- Ends the supply hose of a hand-sized laser head and passes the hose's pull into the head's plastic shell.
- Datum: the shell's flat outer top, with z running into the shell.
- Hose: 24 mm outside, arriving along z from outside and bonded in.
- Shell: a round hole of 27.2 mm through a top 10 mm thick. Two M3 set screws point at its axis, 90° apart, at z = 5 mm.
- Two water tubes, high-voltage lamp leads and signal leads run through the middle, inside an insulating sleeve of 20.95 mm outside diameter and 14 mm length that is bonded in.
- Load: a 100 N tug on the hose, from any side.
- The shell must fit at any angle round the hose, and come off for service.
- Visible, wiped daily with disinfectant. 60 a year.

The pull has to reach the shell without the ferrule needing an angular position. A groove all round does that: 25 mm across at its floor and 3.4 mm wide, centred on the set screws at z = 5. The M3 tips enter it at any angle and hold the ferrule lengthwise.

Everything is round, so it is turned, from PEEK, and left smooth outside because it shows and is wiped.

Steel would be a hazard here. The ferrule can be touched, and in a plastic shell nothing earths it. The sleeve ends flush with the ferrule, so a lamp lead that chafes through at that edge would make a steel one live. PEEK insulates. It also withstands disinfectants with chlorine, under which 303 stainless, the easy steel to turn, pits. Adhesive holds poorly on smooth PEEK, so both bores are roughened where hose and sleeve are bonded. The set screws are tightened only lightly, as a hard-driven tip would dent the groove's floor. A drop of low-strength threadlocker keeps them from shaking loose, and still lets them out for service. The wall under the groove has π × 23 × 2 = 145 mm² of section, so 100 N straight along the hose gives only 0.7 MPa. A tug from the side acts at the ferrule's mouth, 24 mm from the groove, and bends that wall with 100 × 24 = 2,400 N·mm. Its section modulus is π × (25⁴ − 21⁴) / (32 × 25) = 770 mm³, so that gives 3.1 MPa. The rim that the set screws hold is 3.3 mm long, so even one M3 tip alone would have to shear 3 × 3.3 = 10 mm² of it, at 10 MPa. PEEK bears all three easily.

The body is 27 mm across, for a slip fit in the 27.2 mm hole, and 29 mm long. Its outer end has a 24.2 mm bore, 15 mm deep. Bonded there, the hose has π × 24 × 15 = 1,130 mm² of surface, so 100 N gives only 0.09 MPa of shear. The bore then narrows to 21 mm, which stops the hose and takes the insulating sleeve over its 14 mm. Under the groove 2 mm of wall remains. Chamfers at the mouths lead hose and sleeve in.

CAD program (CadQuery, mm):

```python
"""Hose ferrule, turned from PEEK, which insulates; both bores are roughened for bonding."""

import cadquery as cq

HOSE_D = 24
SHELL_TOP = -146
FERRULE_D = 27
FERRULE_L = 19
FERRULE_BORE = 21
FERRULE_FLOOR = 4
SHELL_CAP = 10
FERRULE_GROOVE = (25, 3.4)
SET_SCREW_Z = SHELL_TOP + SHELL_CAP / 2

middle, (groove, wide) = SET_SCREW_Z - SHELL_TOP, FERRULE_GROOVE
inner, outer = cq.selectors.RadiusNthSelector(0), cq.selectors.RadiusNthSelector(1)

hose_bore = (
    cq.Workplane("XY", origin=(0, 0, -FERRULE_L))
    .circle(HOSE_D / 2 + 0.1)
    .extrude(FERRULE_L - FERRULE_FLOOR)
)
set_screw_groove = (
    cq.Workplane("XY", origin=(0, 0, middle - wide / 2))
    .circle(FERRULE_D / 2 + 1)
    .circle(groove / 2)
    .extrude(wide)
)

result = (
    cq.Workplane("XY", origin=(0, 0, -FERRULE_L))
    .circle(FERRULE_D / 2)
    .circle(FERRULE_BORE / 2)
    .extrude(FERRULE_L + SHELL_CAP)
    .cut(hose_bore)
    .faces("|Z").faces(">Z[1]").edges(inner).chamfer(0.4)
    .faces(">Z").edges(outer).chamfer(0.8)
    .faces(">Z").edges(inner).chamfer(0.4)
    .faces("<Z").edges(outer).chamfer(0.3)
    .faces("<Z").edges(inner).chamfer(0.4)
    .cut(set_screw_groove)
)
```
